Link between the knob and the filter of a French press.
- Datum: the rod's lower end.
- Filter stem: M5 × 0.8, takes the lowest 5.5 mm.
- Clamping nut: M5, engaged from 7.2 to 12.7 mm when tight. It needs a little thread beyond that to take up the stack.
- Knob: its lower face is 171 mm up, and it takes 7 mm of M5 thread.
- Guide in the lid: narrowest bore 5.1 mm, about 17 mm long. The rod slides 133 mm through it, and is threaded through it at assembly.
- Load: 40 N down, with a factor of 1.5, at worst on the knob's edge 12.25 mm off the axis.
- Coffee at 100 °C, food contact, daily washing.
- Quantity: 100,000 a year.

The length follows from the neighbours: 171 + 7 = 178 mm. The material is 304 stainless, which stands hot coffee.

I start from drawn 4.5 mm wire. That is close to M5's pitch diameter, so the threads are rolled: metal moves out to 5 mm, and nothing is turned. The crests still pass the 5.1 mm guide.

Column strength isn't the limit: even with the knob free to sway, π² × 193,000 × 20 / (2 × 178)² is about 300 N. Bending is. A 60 N push at the knob's edge gives 735 N mm; with the push itself that is about 120 MPa at the thread's 4.0 mm core, against at least 205 MPa at yield.

The lower thread is 14 mm long, 1.3 mm more than the tight nut needs. The upper one is 9 mm, for 7 mm of grip. Both ends have a 0.5 mm chamfer to start the threads.

The model, in CadQuery:

```python
"""Rod."""

import cadquery as cq

rod_d, rod_len, rod_chamfer = 4.5, 178, 0.5
thread_d = 5
top_thread, low_thread = 9, 14  # with the nut at the lower one's end, the rod still clamps the filter

rod = cq.Workplane("XY").circle(rod_d / 2).extrude(rod_len)
for z, length in ((0, low_thread), (rod_len - top_thread, top_thread)):
    rod = rod.union(cq.Workplane("XY", origin=(0, 0, z)).circle(thread_d / 2).extrude(length))
rod = rod.faces("<Z or >Z").edges().chamfer(rod_chamfer)

result = rod
```
